- Closes the right side of the warm, damp chamber (up to 60 °C) of a shaking incubator and keeps spilt cultures in. It is wiped with mild soap.
- Datum: depth from the front sealing plane, height from the underside of the floor.
- One folded sheet forms the sill (42 mm high), floor, back (depth 501) and roof (height 495, from depth 250 back). Its right edge needs a liquid-tight joint.
- The lid's seal, 8.5 mm wide with a 5 mm foot, runs just outside the opening: upright to height 253, then back at 45°.
- A cabinet strip lies 13.8 mm outside the chamber's inner face. Screws of 3.5 mm reach it from inside at (8, 224), (25, 267), (124, 366) and (223, 465).
- A gas strut's M6 stud at (133, 172) threads into an 80 mm square plate outside. Its ball stands 14 mm inside. Forcing the open lid gives (30 N × 0.56 m − 5.7 N m) / 0.071 m = 156 N.
- 400 a year.

The wall has to hold liquid, seat the lid's seal and take the strut.

- **Material:** 304 stainless sheet, 1 mm, because it meets warm damp, cultures and soap for years. It can be welded along the folded sheet's whole edge.
- **Process:** laser-cut, with two straight bends. At 400 a year no tool of its own is needed.
- **Rim:** the slope and the front edge each carry a 12 mm flange, turned outwards. The bare edge would give the seal's 5 mm foot only 1 mm to stick to. Turned outwards, the rim leaves the opening free and still clears the cabinet strip by 1.8 mm.
- **Screw holes:** four of 4.5 mm, which leave the 3.5 mm screws 1 mm of play to meet the cabinet.
- **Strut hole:** 6.6 mm, so the stud passes freely and its thread pulls on the plate. The stud tips the wall with 156 N × 14 mm = 2.2 N m, and the 80 mm plate spreads this over the thin sheet.

The model, in CadQuery:

```python
"""Right wall. x points outwards, y back and z up. The front sealing plane is at y = 12, the underside of the floor at z = 177."""

import math
import cadquery as cq

CLEAR = {3: 3.4, 3.5: 4, 4: 4.5, 4.2: 4.8, 5: 5.5, 6: 6.6, 8: 9}

TOP_Z = 695
KNEE_Z = 435
TOP_Y = TOP_Z - KNEE_Z  # the upper front slopes at 45 degrees
SLOPE = cq.Plane(origin=(0, TOP_Y, TOP_Z), xDir=(1, 0, 0), normal=(0, -1, 1))
BROW_Y = TOP_Y + 2
LINER_T = 1
LINER_X = 236.7
SILL_Y = 12
DECK_Z = 177
ROOF_Z = 672
BACK_Y = 513
RIM = 12
WALL_SCREWS = [(20, 401)] + [SLOPE.toWorldCoords((0, -s, -20)).toTuple()[1:] for s in (335, 195, 55)]
LOW_BALL = (145, 349)  # y, z


def holes(places, d, depth=5):
    return cq.Workplane("YZ", origin=(LINER_X, 0, 0)).pushPoints(places).circle(d / 2).extrude(depth)


def flange(a, b, t, height, ends=(0, 0), relief=0):
    """A flange on the edge a to b of the side sheet, with the metal left of that edge."""
    a, b = cq.Vector(LINER_X, *a), cq.Vector(LINER_X, *b)
    root, span, leg = cq.Plane(origin=b, xDir=a - b, normal=(1, 0, 0)), (a - b).Length, height - 2 * t
    c = math.sqrt(0.5)
    bend = (
        cq.Workplane(cq.Plane(origin=b, xDir=root.yDir, normal=root.xDir))
        .workplane(offset=relief)
        .moveTo(0, 0)
        .threePointArc((2 * t * c, 2 * t * (1 - c)), (2 * t, 2 * t))
        .lineTo(t, 2 * t)
        .threePointArc((t * c, t * (2 - c)), (0, t))
        .close()
        .extrude(span - 2 * relief)
    )
    tab = (
        cq.Workplane(root)
        .workplane(offset=2 * t)
        .moveTo(-ends[1], t)
        .box(span + ends[0] + ends[1], t, leg, centered=False)
    )
    return bend.union(tab)


def liner_side():
    front, horn = SILL_Y + 2 * LINER_T, BROW_Y - 1.5
    knee = (front, KNEE_Z + front - front * math.sqrt(2))
    web = [
        (front, DECK_Z),
        (BACK_Y, DECK_Z),
        (BACK_Y, ROOF_Z),
        (horn, ROOF_Z),
        (horn, knee[1] + horn - knee[0]),
        knee,
    ]
    return (
        cq.Workplane("YZ", origin=(LINER_X, 0, 0))
        .polyline(web)
        .close()
        .extrude(LINER_T)
        .union(flange(web[4], web[5], LINER_T, RIM, (0, 0.3), relief=0.8))
        .union(flange(web[5], web[0], LINER_T, RIM, (0.3, 0), relief=0.8))
        .cut(holes(WALL_SCREWS, 4.5))
    )


result = liner_side().cut(holes([LOW_BALL], CLEAR[6]))
```
